Ten times a year a pipe crawler needs a housing for its control electronics, safe in methane (flameproof, group IIA, sized for 8 bar inside) and watertight to IP67. It holds one board of 200 x 30 mm and five of 48 x 62 mm, with M3 holes 4 mm in from their corners, two more along the long board's upper edge, 17 mm of height above each board's underside and room for leads. Eight connectors with M12 x 1.5 stubs and 24 mm flanges leave upward, and one M16 x 1.5 gland leaves at the rear end; each needs 8 mm of thread. The lid has a spigot 13.5 mm long that is the flame path. The mounting plate has M4 threads at x = ±144, y = ±40 mm from the box's centre. Room is 330 x 130 mm, and 75 mm outward with the lid.

A flameproof housing wants few joints, so the box is milled from one block of 6061-T6; ten a year would not repay a casting pattern.

Walls are 8 mm, which the entry threads need. The body is 276 x 116 x 49 mm, with a 6 mm foot that reaches out to the four mounting holes. The connectors stand 26 mm apart, so their flanges clear by 2 mm. Their axes are 28 mm out from the box's back: the threads end 1.5 mm below the lid's spigot and leave the flame path unbroken.

Boards screw to lands on the 10 mm floor, with 5 mm reliefs for their solder side. At 8 bar the thinned floor, clamped over 100 mm, sees about 0.5 x 0.8 x (100 / 5)² = 160 MPa, below the yield of about 275. Eighteen M4 lid screws share 21 kN, 1.2 kN each.

The part in CadQuery (millimetres):

```python
"""Left box. The origin is in the middle of its back, on the mounting plate; x runs rearward, y up and z outward."""

import cadquery as cq

SIDES = (-1, 1)
PITCH = {2: 0.4, 3: 0.5, 4: 0.7, 5: 0.8, 6: 1.0, 8: 1.25, 10: 1.5, 12: 1.5, 16: 1.5}
CLEARANCE = {2: 2.4, 3: 3.4, 4: 4.5, 5: 5.5, 6: 6.6, 8: 9.0}
ENTRY_THREAD = 8
BOX_FOOT = 6
BOX_WALL = ENTRY_THREAD
PORT_Z = 28
LEFT_BOX = (276, 116, 49)
LEFT_EARS = [(s * 144, t * 40) for s in SIDES for t in SIDES]
LEFT_LID_SCREWS = [(x, s * 54) for x in range(-120, 121, 48) for s in SIDES] + [(s * 134, y) for y in (-34, 0, 34) for s in SIDES]
LEFT_PLUGS = [-91, -65, -39, -13, 13, 39, 65, 91]
TRUNK_INLET = (22, 26)
BOX_FLOOR, BOARD_RELIEF = 10, 5
DRIVER_BOARD = (48, 62)
CONTROL_BOARD = (200, 30)
BOARD_INSET, CONTROL_LANDS = 4, (-22, 32)
CONTROL_BOARD_AT = (0, 32)
DRIVER_BOARDS_AT = [(51 * k, -17) for k in range(-2, 3)]


def oblong(x0, x1, y0, y1, z0, z1, radius):
    """A block with rounded upright edges."""
    return (
        cq.Workplane("XY", origin=((x0 + x1) / 2, (y0 + y1) / 2, z0))
        .rect(x1 - x0, y1 - y0)
        .extrude(z1 - z0)
        .edges("|Z")
        .fillet(radius)
    )


def holes(body, plane, points, d, depth):
    return body.copyWorkplane(plane).pushPoints(points).hole(d, depth)


def tapped(body, plane, points, size, depth, blind=True):
    """Threads; a blind one is drilled three pitches deeper."""
    body = holes(body, plane, points, size, depth)
    if blind:
        body = holes(body, plane, points, round(size - PITCH[size] + 0.01, 1), depth + 3 * PITCH[size])
    return body


def top(z):
    return cq.Workplane("XY", origin=(0, 0, z))


def corner_points(size, margin=BOARD_INSET, at=(0, 0)):
    return [(at[0] + s * (size[0] / 2 - margin), at[1] + t * (size[1] / 2 - margin)) for s in SIDES for t in SIDES]


def board_screws(size, lands=(), at=(0, 0)):
    """At the corners; a long board has more along its upper edge."""
    return corner_points(size, at=at) + [(at[0] + x, at[1] + size[1] / 2 - BOARD_INSET) for x in lands]


def board_seat(body, size, at, lands=()):
    """A relief in a box's floor that leaves lands, to which a board is screwed"""
    a, b, land = size[0] / 2, size[1] / 2, 7.5
    edges = [land - a, *[x + s * land / 2 for x in lands for s in SIDES], a - land]
    reliefs = [(x0, x1, -b, b) for x0, x1 in zip(edges[::2], edges[1::2])]
    reliefs.append((-a, a, land - b, b - land))
    if lands:
        reliefs.append((land - a, a - land, -b, 0))
    for x0, x1, y0, y1 in reliefs:
        relief = oblong(x0, x1, y0, y1, BOX_FLOOR - BOARD_RELIEF, BOX_FLOOR, 5.2)
        body = body.cut(relief.translate((*at, 0)))
    return tapped(body, top(BOX_FLOOR), board_screws(size, lands, at), 3, 5.5)


def left_shape():
    return (
        cq.Workplane("XY")
        .rect(*LEFT_BOX[:2])
        .extrude(LEFT_BOX[2])
        .edges("|Z")
        .chamfer(5)
        .edges("|Z")
        .fillet(2)
    )


def left_room():
    a, b = LEFT_BOX[0] / 2 - BOX_WALL, LEFT_BOX[1] / 2 - BOX_WALL
    return oblong(-a, a, -b, b, BOX_FLOOR, LEFT_BOX[2], 6.5)


LEFT_TRUNK_PORT = cq.Workplane("YZ", origin=(LEFT_BOX[0] / 2, *TRUNK_INLET))


def make_left_box():
    high, foot, reach = LEFT_BOX[2], BOX_FOOT, LEFT_EARS[-1][0] + 5
    box = (
        left_shape()
        .union(oblong(-reach, reach, -LEFT_BOX[1] / 2, LEFT_BOX[1] / 2, 0, foot, 3))
        .cut(left_room())
    )
    box = board_seat(box, CONTROL_BOARD, CONTROL_BOARD_AT, CONTROL_LANDS)
    for at in DRIVER_BOARDS_AT:
        box = board_seat(box, DRIVER_BOARD, at)
    box = tapped(box, top(high), LEFT_LID_SCREWS, 4, 10)
    box = holes(box, top(foot), LEFT_EARS, CLEARANCE[4], foot)
    upper_side = cq.Workplane("ZX", origin=(0, LEFT_BOX[1] / 2, PORT_Z))
    box = tapped(box, upper_side, [(0, x) for x in LEFT_PLUGS], 12, 9, blind=False)
    return tapped(box, LEFT_TRUNK_PORT, [(0, 0)], 16, 9, blind=False)


result = make_left_box()
```
